Two upright members, side by side, hang the roll motor and camera of a film drone from its rear arm. Please design one; we need 60 a year.

Heights are below the rear arm's axis. Split nylon clamps, 25 mm bore and 9 wide, grip the member at 33 and 65 (upper plates) and at 87 and 154 (roll motor's plates). A saddle under the arm reaches down to 27. The plates also carry 5 mm spring pins that run fore and aft through the member's axis, at 49 and 99. Don't rely on the nylon alone, because it settles.

At 3 g the pair carries 170 N downwards and a fore-and-aft moment of 35 N m, shared equally. It works outdoors in dry weather, and every gram flies.

The clamps fix a 25 mm round outside, so the choice is the wall and the length. I take 6061-T6 tube with a 1 mm wall, sawn to 132 mm, cross-drilled in a jig, deburred and anodised black.

It starts 28 below the arm's axis, 1 mm under the saddle, and ends at 160. Each outer clamp then grips over its full width, with 0.5 mm of tube beyond it at the top and 1.5 at the bottom.

The two 5 mm cross holes lie 21 and 71 mm from the top end. They pierce the front and rear walls, where bending is highest, so I check there. The holes cut the section modulus from 435 to about 320 mm³, and 17.5 N m gives 55 MPa. 6061-T6 yields at about 240, which leaves room for the rise at the hole's edge. The pins keep the post from sliding or turning if the clamps slacken.

The model, in FreeCAD:

```python
"""Post. It lies along x: its top end, 28 below the rear arm's axis, is at x = 0, and +x runs down the post; y is fore and aft."""

import FreeCAD as App
import Part
from FreeCAD import Vector

TUBE_D, TUBE_WALL = 25, 1
PLATE = 2
HALF = 15  # from the tube's axis to a plate
KEY_D = 5
CROSS_Z = 470
ARM_Z = CROSS_Z - 2 * HALF - PLATE
POST_TOP = ARM_Z - 28
POST_L = 132
HEAD_CLAMPS = (-33, -65)
AXIS_Z = 202
HEAD_KEY = sum(HEAD_CLAMPS) / 2
ROLL_KEY = 137


def tube(length):
    outer = Part.makeCylinder(TUBE_D / 2, length, Vector(0, 0, 0), Vector(1, 0, 0))
    inner = Part.makeCylinder(TUBE_D / 2 - TUBE_WALL, length, Vector(0, 0, 0), Vector(1, 0, 0))
    return outer.cut(inner)


POST_KEYS = [(POST_TOP - z, 90) for z in (ARM_Z + HEAD_KEY, AXIS_Z + ROLL_KEY)]
length = POST_L
keys = POST_KEYS

drilled = tube(length)
for x, angle in keys:
    hole = Part.makeCylinder(KEY_D / 2, 2 * TUBE_D, Vector(0, 0, -TUBE_D))
    hole.rotate(Vector(0, 0, 0), Vector(1, 0, 0), angle)
    hole.translate(Vector(x, 0, 0))
    drilled = drilled.cut(hole)

result = drilled
Part.show(result)
```
